Staff reach a robot's brushes and floor wiper through its left side, so that side needs a cover they can pull off by hand and put back without looking for screws. Heights are from the floor, x from the centreline, y rearward from the robot's front.

Three frame brackets, 40 mm wide, can bear it: their tops are at z = 173.5 and reach from x = 375 to 407.5. They stand at y = 210, 730 and 1020. Each also holds a 32 mm pot magnet of 70 N, facing outward at x = 414.5, z = 140.

A fixed sill above ends at z = 175.6. The front bumper's side ends at y = 166, with its face at x = 413.5, and the cover should overlap it. Ahead of y = 161 the bumper's corner curves inward, to about x = 405 at y = 126. The rear bumper starts at y = 1056. Keep at least 80 mm of ground clearance. Wet floor, daily handling, 200 a year.

The magnets settle the material: it must be steel, and near a wet floor it should be galvanised. I take 1.5 mm sheet, laser-cut, bent once and powder coated.

The bend makes a 24 mm lip at the top that lies on the three brackets and carries the weight of about 1.1 kg. The magnets then only hold the sheet in. Pulled at one end, they let go one after another, so the hand never works against all 210 N together.

The face hangs from z = 175 to 90, with its inner side on the magnets at x = 414.5. Its top is 0.6 mm under the sill's lowest corner. It runs from y = 150, where it laps the front bumper by 16 mm, to 1054, 2 mm short of the rear one. Over the lap the lip is cut away and the top edge slopes down toward the front.

The lap is short because the bumper curves away. If the skirt ran on to y = 126, its bare sheet edge would stand about 10 mm off the bumper, face the way the robot drives and could catch a trouser leg or a cable. At y = 150 it stands only 2 to 3 mm off, and its front corners are rounded to 5 mm.

CAD program (CadQuery, mm):

```python
"""Left skirt."""

import cadquery as cq

GAP = 2  # between neighbouring covers
BASE_X = 416
SILL_KNEE = 177
SKIRT_T, SKIRT_Z, SKIRT_LIP, SKIRT_NOSE = 1.5, (90, SILL_KNEE - GAP), 24, (160, 170)  # the skirt under the sill pulls off by hand, for the squeegee (the floor wiper) and the brushes
FRONT_END = 166
BACK_END = 1056
SKIRT_FRONT, SKIRT_CORNER = 150, 5  # further forward the bumper curves away, and the bare edge would catch; the radius of the front corners


def make_left_skirt():
    (low, top), (tip, root), lip = SKIRT_Z, SKIRT_NOSE, FRONT_END + GAP
    inner, outer = SKIRT_T, 2 * SKIRT_T  # the radii of the bend
    sheet = (
        cq.Workplane("XZ", origin=(0, SKIRT_FRONT, 0))
        .moveTo(BASE_X, low)
        .lineTo(BASE_X, top - outer)
        .tangentArcPoint((-outer, outer))
        .lineTo(BASE_X - SKIRT_LIP, top)
        .lineTo(BASE_X - SKIRT_LIP, top - SKIRT_T)
        .lineTo(BASE_X - outer, top - SKIRT_T)
        .tangentArcPoint((inner, -inner))
        .lineTo(BASE_X - SKIRT_T, low)
        .close()
        .extrude(SKIRT_FRONT - BACK_END + GAP)
    )
    nose = (
        cq.Workplane("YZ", origin=(BASE_X - 60, 0, 0))
        .polyline([(SKIRT_FRONT, tip), (lip, root), (lip, top), (SKIRT_FRONT, top)])
        .close()
        .extrude(70)
    )
    return sheet.cut(nose).edges("|X and <Y").fillet(SKIRT_CORNER)


result = make_left_skirt()
```
